If a stepper axis overruns, its carriage must meet a soft bumper at each end of travel, and this part holds that bumper under the machine's top plate. The plate is 10 mm thick with two M4 threads 16 mm apart across the travel, 40 mm from its centreline; a slot ends 22 mm from that line and a rail begins at 59 mm. The bumper is a urethane cylinder 12 mm across and 10 mm long on an M3 screw, it must strike the carriage's edge, which lies 12 to 20 mm below the plate, and the blow may reach 400 N; 40 a year.

The bumper should strike square, so its axis goes 16 mm below the plate, at the middle of the carriage's edge. That makes the block 22 mm high, enough to back the whole 12 mm bumper. It is 28 mm wide, which fits between slot and rail, and 12 mm long in the direction of travel.

A blow of 400 N at 16 mm tips the block about its edge, 6 mm from the screws. They share 400 x 16/6 = 1,070 N, about 530 N each, well within an M4 screw's reach.

The screw heads sink 10 mm into the block, so 20 mm screws pass through 12 mm of it and fill 8 mm of the plate's thread. The bumper's M3 thread runs right across between the two counterbores, with 2.5 mm of metal on each side. I mill the block from 6061-T6; it needs no special tool.

The part in CadQuery (millimetres):

```python
"""X stop, drawn upside down: z = 0 is the face against the plate, z runs down from it, and the travel is along y."""

import cadquery as cq

CLEARANCE = {2: 2.4, 2.5: 2.9, 3: 3.4, 4: 4.5, 5: 5.5, 6: 6.6}
COUNTERBORE = {3: (6.5, 3.2), 4: (8, 4.4), 5: (10, 5.4)}

STOP_W = 28
STOP_L = 12
STOP_HOLES = [(-8, 0), (8, 0)]
X_STOP_H = 22
X_STOP_AXIS = 16
X_STOP_SINK = 10


def stop_block(width, height, holes, sink, bumper):
    """A block on two M4 screws, with a thread across it for a bumper."""
    return (
        cq.Workplane("XY")
        .box(width, STOP_L, height, centered=(True, True, False))
        .faces(">Z")
        .workplane(origin=(0, 0, 0))
        .pushPoints(holes)
        .cboreHole(CLEARANCE[4], COUNTERBORE[4][0], sink)
        .faces("<Y")
        .workplane(origin=(0, 0, 0))
        .pushPoints([bumper])
        .hole(3)
    )


result = stop_block(STOP_W, X_STOP_H, STOP_HOLES, X_STOP_SINK, (0, X_STOP_AXIS))
```
